Deionized water and nitrogen each enter a wafer dryer through one of these bulkhead connections, so 600 are needed a year. It sits in a 20.5 mm hole in a 9.53 mm polypropylene wall, 40 mm from its twin; outside, the customer's connector grips a 9.53 mm tube end, and inside, a plastic fitting screws in with a G1/4 thread 9 mm long. It passes up to 8 l/min of water at 2.1 bar or 170 l/min of nitrogen at 2.4 bar, must add neither rust nor particles, and must not turn when the connectors are tightened.

Everything but the spanner flats is round, so I turn the part from 25.4 mm hexagon bar. It is 316L, electropolished, because rinse water and process gas run through it.

The 6 mm thick hexagon bears on the wall's outside and is held by a spanner while connectors are tightened. Behind it, an M20 x 1.5 thread reaches 22 mm: 9.53 mm of wall, a 10 mm nut and 2.5 mm to spare. A relief 3 mm long lets the thread run out before the hexagon, and lies inside the wall, where the nut never reaches.

The tube end is 25 mm long with a 7 mm bore. At 8 l/min the water runs at 133 cm³/s / 38.5 mm² = 3.5 m/s, which costs about 0.06 bar of velocity head. The 1.27 mm wall sees 0.24 x 3.5 / 1.27 = 0.7 MPa from pressure, so it is there for the connector's grip.

The G1/4 port is 13 mm deep, and the 9 mm fitting doesn't bottom.

The part in FreeCAD (millimetres):

```python
"""Inlet. A bulkhead with a 3/8 in tube end outside and G1/4 inside."""

import math

import FreeCAD as App
import Part
from FreeCAD import Vector

PORT_DEPTH = 13
G14 = 13.16
INLET_THREAD = 20
INLET_TUBE, INLET_STUB, INLET_HEX, INLET_REACH = 9.53, 25, 6, 22  # 3/8 in tube end
INLET_FLATS = 25.4
INLET_BORE = 7
INLET_RELIEF = (17.8, 3)
INLET_CHAMFERS = (1, 0.3)


def post(d, z0, z1):
    return Part.makeCylinder(d / 2, z1 - z0, Vector(0, 0, z0))


def taper(d0, d1, z0, z1):
    return Part.makeCone(d0 / 2, d1 / 2, z1 - z0, Vector(0, 0, z0))


def hexagon(flats, z0, z1):
    r = flats / 2 / math.cos(math.radians(30))
    angles = [math.radians(60 * i) for i in range(6)]
    points = [Vector(r * math.cos(a), r * math.sin(a), z0) for a in angles]
    outline = Part.makePolygon(points + points[:1])
    return Part.Face(outline).extrude(Vector(0, 0, z1 - z0))


(neck, relief), (start, edge), end = INLET_RELIEF, INLET_CHAMFERS, INLET_HEX + INLET_STUB
inlet = hexagon(INLET_FLATS, 0, INLET_HEX).multiFuse([
    taper(INLET_THREAD - 2 * start, INLET_THREAD, -INLET_REACH, start - INLET_REACH),
    post(INLET_THREAD, start - INLET_REACH, -relief),
    post(neck, -relief, 0),
    post(INLET_TUBE, INLET_HEX, end - edge),
    taper(INLET_TUBE, INLET_TUBE - 2 * edge, end - edge, end),
])
inlet = inlet.cut(post(INLET_BORE, -INLET_REACH, end))
inlet = inlet.cut(post(G14, -INLET_REACH, PORT_DEPTH - INLET_REACH))

result = inlet.removeSplitter()
Part.show(result)
```
